Job: hold one 2-litre conical flask on an orbiting platform, so that a user can push it in and pull it out with one hand.

- Datum: the platform's top, at the clamp's centre.
- The platform has M5 threads on a 26 mm square grid; the centre lies on one of them.
- The flask stands on a 5 mm foam pad on the clamp's base. It is 155.5 mm across at 24 mm above its own bottom and narrows to 123 mm at 84 mm.
- A ring-shaped coil spring may be stretched round the outside to add grip.
- A full flask weighs 2.3 kg and pulls sideways with 60 N at 500 rpm.
- Neighbouring clamps leave a radius of 83 mm.
- Washed often; culture and ethanol. 2,400 a year.

The flask's widest part has to pass and then be held from above, so the clamp needs fingers that open and spring back. I cut base and three fingers from one sheet of 0.76 mm stainless 301 and bend them up at 120° to each other.

Each finger leans out to a radius of 79 mm around the belly, then follows the cone inward to 61.8 mm at a height of 90 mm. That neck grips the flask and keeps the ring spring in place. The tip flares out again to guide the flask in.

When the belly passes, each finger opens by about 17 mm. As a 90 mm cantilever it then sees 3 × 193,000 × 0.76 × 17/(2 × 90²) = 460 MPa, which hard-rolled 301 can take again and again.

The fingers are 46 mm wide, and their corners stay within 82.3 mm. Bends have a 3.2 mm radius, four thicknesses, so the hard sheet doesn't crack. Three 5.5 mm holes fit the grid.

CAD program (OpenSCAD, mm):

```openscad
// Flask clamp.

$fn = 96;

GRID = 26;
CLAMP_T = 0.76;
CLAMP_R = 3.2;
FINGER_W = 46;
FINGER = [[0, 0], [64, 0], [79, 18], [79, 38], [61.8, 90], [70, 102]];
CLAMP_SCREWS = [[GRID, -GRID], [-GRID, -GRID], [0, GRID]];
eps = 0.01;

function heading(a, b) = atan2(b[1] - a[1], b[0] - a[0]);
function left(h) = [-sin(h), cos(h)];

// The [point, heading] pairs along the arc that rounds corner b.
function bend(a, b, c, t, r) =
    let (
        h = heading(a, b),
        turn = heading(b, c) - h,
        side = sign(turn),
        radius = turn > 0 ? r + t : r,
        start = b - radius * tan(abs(turn) / 2) * [cos(h), sin(h)],
        centre = start + side * radius * left(h),
        steps = ceil(abs(turn) * $fn / 360)
    )
    [for (i = [0 : steps])
        let (k = h + turn * i / steps)
        [centre - side * radius * left(k), k]];

// Sheet that is bent along points, lies to their left, and is width wide about the XZ plane.
// r is the inner radius of the bends.
module bent(points, width, t, r) {
    last = len(points) - 1;
    path = concat(
        [[points[0], heading(points[0], points[1])]],
        [for (i = [1 : last - 1])
            each bend(points[i - 1], points[i], points[i + 1], t, r)],
        [[points[last], heading(points[last - 1], points[last])]]
    );
    near = [for (q = path) q[0]];
    far = [for (i = [len(path) - 1 : -1 : 0]) path[i][0] + t * left(path[i][1])];

    rotate([90, 0, 0])
        linear_extrude(height = width, center = true)
            polygon(concat(near, far));
}

// Cutters for holes through a sheet that lies on the XY plane.
module holes(points, d, depth) {
    for (p = points)
        translate([p[0], p[1], -eps])
            cylinder(d = d, h = depth + 2 * eps);
}

difference() {
    union() {
        cylinder(r = 48, h = CLAMP_T, $fn = 360);
        for (angle = [90, 210, 330])
            rotate([0, 0, angle])
                bent(FINGER, FINGER_W, CLAMP_T, CLAMP_R);
    }
    holes(CLAMP_SCREWS, 5.5, CLAMP_T);
}
```
